Part: the connector at the top of a liquid-handling probe. It joins a flexible tube to the rigid steel probe tube, fixes both to the probe's carrier, and passes an electrical sensing signal.

Neighbours, on one vertical axis, from the top face of a contact strap:

- The strap is 1.5 mm thick, with an 8.4 hole. It must be clamped firmly, metal on metal.
- Below it is a plastic carrier, threaded M8 for 18.5 and then bored 4.1.
- The probe tube, 4 mm outside, comes up through that bore and has to be held leak-tight for good.
- From above comes an M6 nut with 10 mm of thread, of which 6 go in. It presses a 4.6 ferrule, 4 long, onto a flat floor. The flexible tube is 2 mm outside.
- A screw head leaves a radius of 9 free above the strap.

Axial load is 45 N either way, as tips go on and off. Water-based buffers flow through. 150 a year.

The union carries liquid, current and force, so it is one piece of 316 stainless steel. Hexagon bar of 11 mm across flats gives the spanner faces without milling, and its corners stay inside the 9 mm radius.

An M8 stud 18 long passes the strap and goes 16.5 into the plastic. A relief of 6.3 under the shoulder lets the hexagon pull down flat on the strap.

The tube is brazed into a socket 12 deep and 4.05 wide, with 0.025 a side for the braze to creep in. At 45 N its 151 mm² see 0.3 MPa.

The hose port is M6, 10 deep with a flat floor: 6 for the nut's thread and 4 for the ferrule. A 1.6 bore joins port and socket. The hexagon is 17 high, so 7 mm of it remain under the port.

CAD program (build123d, mm):

```python
"""Probe union. Its origin is on the axis at the stud's lower end, with z up; the strap's top face is at z = 18."""

import math
from types import SimpleNamespace as Size
from build123d import *

RIGHT, BACK, UP = Vector(1, 0, 0), Vector(0, 1, 0), Vector(0, 0, 1)
DOWN = -UP
SHEET = 1.5  # thickness of the contact strap
LEAD_IN = 0.3
PITCH = {2: 0.4, 2.5: 0.45, 3: 0.5, 4: 0.7, 5: 0.8, 6: 1, 8: 1.25}  # ISO metric coarse
PROBE_BLOCK = Size(x=(0, 33), y=(-134, -102), z=(274, 336), pocket=((3, 30), (283, 317), 5), rebate=(326, 5), r=3, recess=(-122, 295, 10, 1), key_play=0.02)
STRAP = Size(x=(-21, 33), y=(-123, -107), z=(PROBE_BLOCK.z[1], PROBE_BLOCK.z[1] + SHEET), r=3, screw=28.5, terminal=-17)
UNION = Size(af=11, h=17, thread=8, l=18, relief=(6.3, 2.5), socket=12, braze=0.05, bore=1.6, chamfer=0.8)  # the tube is brazed into its stud
HOSE_NUT = Size(thread=6, l=6, neck=4, af=9, h=6, sleeve=(4, 28), ferrule=4.6)  # presses its ferrule on the flat floor of the union's port
PROBE_TUBE = Size(z=(197, STRAP.z[1] - UNION.l + UNION.socket), d=4, wall=0.75, play=0.1)
AXES = {"x": (Plane.YZ, RIGHT), "y": (Plane.XZ, BACK), "z": (Plane.XY, UP)}
ON_END = (Align.CENTER, Align.CENTER, Align.MIN)


def length(span):
    return span[1] - span[0]


def aimed(point, way, x=None):
    return Plane(point, x_dir=x, z_dir=way).location


def here():
    with Locations((0, 0, 0)) as spot:
        return spot.locations[0]


def extruded(sketch, axis, span, mode):
    plane, way = AXES[axis]
    at = here()
    extrude(at * Pos(way * min(span)) * plane.location * sketch, abs(length(span)), dir=Plane(at).from_local_coords(way) - at.position, mode=mode)


def holes(points, way, d, depth, lead_in=0):
    with Locations(*[aimed(point, way) for point in points]):
        Cylinder(d / 2, depth, align=ON_END, mode=Mode.SUBTRACT)
        if lead_in:
            Cone(d / 2 + lead_in, d / 2, lead_in, align=ON_END, mode=Mode.SUBTRACT)


def thread_depth(d, engaged):
    return math.ceil(2 * (engaged + 1.5 * PITCH[d])) / 2


def threads(points, way, d, engaged):
    """Blind tapped holes for screws that go in so far, with the tap drill's run-on."""
    holes(points, way, d, thread_depth(d, engaged))
    holes(points, way, d - PITCH[d], thread_depth(d, engaged) + 2.5 * PITCH[d])


def turned(outline):
    """Revolves an outline of (radius, height) about the piece's z axis."""
    with BuildSketch(Plane.XZ) as section:
        with BuildLine():
            Polyline(*outline, close=True)
        make_face()
    revolve(section.sketch, Axis.Z)


def hexagon(af, z, mode=Mode.ADD):
    with BuildSketch() as outline:
        RegularPolygon(af / 2, 6, major_radius=False)
    extruded(outline.sketch, "z", z, mode)


def union_stud():
    """From the stud's end to the shoulder of the hexagon."""
    s, (relief, wide) = UNION, UNION.relief
    return [(s.thread / 2 - s.chamfer, 0), (s.thread / 2, s.chamfer), (s.thread / 2, s.l - wide), (relief / 2, s.l - wide), (relief / 2, s.l)]


s, top = UNION, UNION.l + UNION.h
with BuildPart() as union:
    turned([(0, 0), *union_stud(), (0, s.l)])
    hexagon(s.af, (s.l, top))
    holes([(0, 0, 0)], UP, s.bore, top)
    holes([(0, 0, 0)], UP, PROBE_TUBE.d + s.braze, s.socket, LEAD_IN)
    threads([(0, 0, top)], DOWN, HOSE_NUT.thread, HOSE_NUT.l)

result = union.part
```
